A moulded plastic sole supports the patient's foot on a leg-exercise machine. It needs a stiff sheet behind it that also carries the two strap buckles. Heights are from the heel's swivel axis, widths from the middle.

Interfaces:
- sole, 124 mm wide, from −87 to 222 mm, held by M4 screws at ±28 mm, heights −20 and 170 mm;
- adapter plate behind, held by M4 screws from the rear at ±12 mm, heights −44 and 36 mm; its 8 mm hole at height 44 mm must stay open;
- a clamp screw's head on the axis, 10.5 mm across, in front of the adapter, which may sit 5 mm higher or lower;
- one buckle on each side at height 76 mm, 62 mm long, with a slot 4.1 mm wide at its floor, which lies 63.5 mm from the middle. Two 3 mm pins hold it, 57.5 mm from the middle and 26 mm above and below its centre.

The foot may press with 100 N at height 170 mm. 1,000 a year.

The buckles' slots fix the thickness at 4 mm. In 5052 sheet that is also strong enough. The foot's push bends the sheet over the upper adapter screws: 100 N x 134 mm / 212 mm³ = 63 MPa, against a yield of 193 MPa.

The body is 94 mm wide and 270 mm tall, so the sole reaches past it all round and no metal edge meets the foot. Only at the buckles do ears run out to 63.5 mm, where they fill the slots. Each ear has two 3.2 mm holes for the pins.

All M4 holes are tapped in the sheet, which does away with nuts behind the foot. An opening of 24 x 12 mm clears the clamp screw's head over the whole shift of the adapter. An upright slot of 18 x 8 mm, centred at 44 mm, keeps the adapter's 8 mm hole open over the same shift. A round 8 mm hole would meet it fully only in the middle: with the adapter 5 mm higher or lower, just 3 mm of the adapter's hole would stay open. The slot's lower end narrows the sheet at the upper adapter screws, which the 63 MPa above take in.

Laser cutting makes the outline in one pass with no tool. The sheet is then drilled, tapped, tumbled to take off the edges, and powder-coated. For the coat the threads are plugged, and the ears are masked where the buckles cover them: at 0.06 to 0.1 mm a side it would make them 4.12 to 4.2 mm thick, too much for the slots of 4.1 mm.

The part in build123d (millimetres):

```python
"""Backing."""

from math import radians, sin, tan
from build123d import *

SIDES = (-1, 1)
X = Vector(1, 0, 0)
Z = Vector(0, 0, 1)
PITCH = {3: 0.5, 4: 0.7, 5: 0.8, 6: 1.0, 8: 0.75}  # M8 is a fine thread
PLATE_T = 4
BAR_HALF = 23.5
THIGH_BUCKLE_Z = 14
BUCKLE_LENGTH = 62
BUCKLE_SCREW = (26, 3.5)
STIRRUP_X = -65.5
STIRRUP_T = 5
BACKING_X, BACKING_HALF, BACKING_ENDS = STIRRUP_X + 1.5 * STIRRUP_T + PLATE_T / 2, 47, (-64, 206)
FOOT_BUCKLE = (54, 76)
DOCK_HOLE_Z = 44
DOCK_HOLE_D = 8
ADAPTER_SHIFT = 5  # up or down
SOLE_SCREWS = [(s * 28, z) for z in (-20, 170) for s in SIDES]
SLOT_SCREWS = [(s * 12, z) for z in (-44, 36) for s in SIDES]


def rounded(corners, closed=True):
    """Edges through (x, y) or (x, y, radius) corners."""
    points, runs = [Vector(*c[:2]) for c in corners], []
    for k, (corner, p) in enumerate(zip(corners, points)):
        if len(corner) < 3:
            runs.append([p])
            continue
        a, b = (points[k - 1] - p).normalized(), (points[(k + 1) % len(points)] - p).normalized()
        half = radians(a.get_angle(b)) / 2
        leg = corner[2] / tan(half)
        runs.append([p + a * leg, p + (a + b).normalized() * (corner[2] / sin(half) - corner[2]), p + b * leg])
    edges = []
    for k, run in enumerate(runs):
        edges += [Edge.make_three_point_arc(*run)] if len(run) > 1 else []
        following = runs[(k + 1) % len(runs)][0]
        if (closed or k < len(runs) - 1) and (following - run[-1]).length > 1e-6:
            edges.append(Edge.make_line(run[-1], following))
    return edges


def outline(corners, inset=0):
    wire = Wire(rounded(corners))
    return Face(wire.offset_2d(-inset, kind=Kind.INTERSECTION) if inset else wire)


def mirrored(half):
    """Corners of one half, followed by their images across the sketch's y axis."""
    return [*half, *((-c[0], *c[1:]) for c in reversed(half) if c[0])]


def hole(at, along, d, depth, kind="drill"):
    """kind: drill, ream, tap (through) or blind tap; a thread is drawn at its major diameter."""
    return {"at": Vector(at), "along": Vector(along), "d": d, "depth": depth, "kind": kind}


def drill(holes):
    tools = [Solid.make_cylinder(h["d"] / 2, h["depth"], Plane(h["at"], z_dir=h["along"])) for h in holes]
    tools += [Solid.make_cylinder((h["d"] - PITCH[h["d"]]) / 2, h["depth"] + 3 * PITCH[h["d"]], Plane(h["at"], z_dir=h["along"])) for h in holes if h["kind"] == "blind tap"]
    if tools:
        add(tools, mode=Mode.SUBTRACT)


def k_factor(radius, t):
    return 0.38 if radius <= t else 0.43 if radius <= 3 * t else 0.5


def allowance(angle, radius, t):
    return radians(abs(angle)) * (radius + k_factor(radius, t) * t)


def bend_frame(bend, t, share=1):
    """A bend's start line in the flat, and how far what lies behind that share of it is carried."""
    x, skew, angle, radius = bend
    arc, height = allowance(angle, radius, t), radius + t if angle > 0 else -radius
    start = Pos(x, 0, 0) * Rot(0, 0, skew + 180 * (x < 0)) * Pos(-arc / 2, 0, 0)
    return start, start * Pos(0, 0, height) * Rot(0, -angle * share, 0) * Pos(-arc * share, 0, -height) * start.inverse()


def fold(flat, bends, t, place=Plane.XY):
    """Sheet metal feature: thickens a flat pattern and folds it outward from x = 0."""
    def behind(frame):
        return frame * Face.make_rect(3000, 3000, Plane((1500, 0, 0)))

    def thick(shape):
        return [Solid.extrude(f, Z * t) for f in shape.faces()]

    base, solids = flat.face(), []
    for wing in ([b for b in bends if b[0] > 0], [b for b in bends if b[0] < 0]):
        carried, rest = Location(), None
        for bend in wing:
            start, carry = bend_frame(bend, t)
            arc, part = allowance(*bend[2:], t), rest or base
            before = part.cut(behind(start)).face()
            ends = [v for v in (start.inverse() * before).vertices() if abs(v.X) < 1e-4]
            low, high, shift = min(v.Y for v in ends), max(v.Y for v in ends), -arc * tan(radians(bend[1]))
            sections = [bend_frame(bend, t, k / 6)[1] * start * Wire.make_polygon([(arc * k / 6, y + shift * k / 6, z) for y, z in ((low, 0), (high, 0), (high, t), (low, t))]) for k in range(7)]
            axis = Plane(start * Pos(0, 0, bend[3] + t if bend[2] > 0 else -bend[3]))
            curve = Solid.make_loft(sections) if bend[1] else Solid.revolve(Face(sections[0]), abs(bend[2]), Axis(axis.origin, axis.y_dir * (-1 if bend[2] > 0 else 1)))
            solids += [carried * s for s in (curve, *(thick(before) if rest else []))]
            base, rest = base if rest else before, part.cut(behind(start * Pos(arc, 0, 0) * Rot(0, 0, 180))).face()
            carried *= carry
        solids += [carried * s for s in thick(rest)] if rest else []
    solids += thick(base)
    add(place * (solids[0].fuse(*solids[1:], tol=1e-4) if solids[1:] else solids[0]))


def sheet(flat, bends=(), t=PLATE_T, place=Plane.XY, holes=()):
    """What the model and the laser program of a sheet piece share."""
    return {"flat": flat.sketch, "bends": list(bends), "t": t, "place": place, "holes": list(holes)}


BUCKLE_SLOT_TOP = BAR_HALF - THIGH_BUCKLE_Z
BUCKLE_SPAN, BACKING_EAR = (FOOT_BUCKLE[1] - BUCKLE_LENGTH / 2, FOOT_BUCKLE[1] + BUCKLE_LENGTH / 2), FOOT_BUCKLE[0] + BUCKLE_SLOT_TOP


def backing_outline(grow=0):
    (heel, toe), (low, high), half, ear = BACKING_ENDS, BUCKLE_SPAN, BACKING_HALF + grow, BACKING_EAR + grow
    return outline(mirrored([(half - 8, heel - grow, 34 + grow), (half, low - grow, 1), (ear, low - grow, 1), (ear, high + grow, 1), (half, high + grow, 1), (half, toe + grow, 22 + grow)]))


def backing_pattern():
    face = BACKING_X - PLATE_T / 2
    with BuildSketch() as flat:
        add(backing_outline())
        with Locations((0, DOCK_HOLE_Z)):  # the adapter's hole stays open over its whole shift
            SlotOverall(DOCK_HOLE_D + 2 * ADAPTER_SHIFT, DOCK_HOLE_D, rotation=90, mode=Mode.SUBTRACT)
        SlotOverall(24, 12, rotation=90, mode=Mode.SUBTRACT)  # room for the swivel screw's head
    holes = [hole((face, y, z), X, 4, PLATE_T, "tap") for y, z in SOLE_SCREWS + SLOT_SCREWS]
    holes += [hole((face, s * (FOOT_BUCKLE[0] + BUCKLE_SCREW[1]), FOOT_BUCKLE[1] + k * BUCKLE_SCREW[0]), X, 3.2, PLATE_T) for s in SIDES for k in SIDES]
    return sheet(flat, place=Plane.YZ.offset(face), holes=holes)


pattern = backing_pattern()

with BuildPart() as p:
    fold(pattern["flat"], pattern["bends"], pattern["t"], pattern["place"])
    drill(pattern["holes"])

result = p.part
```
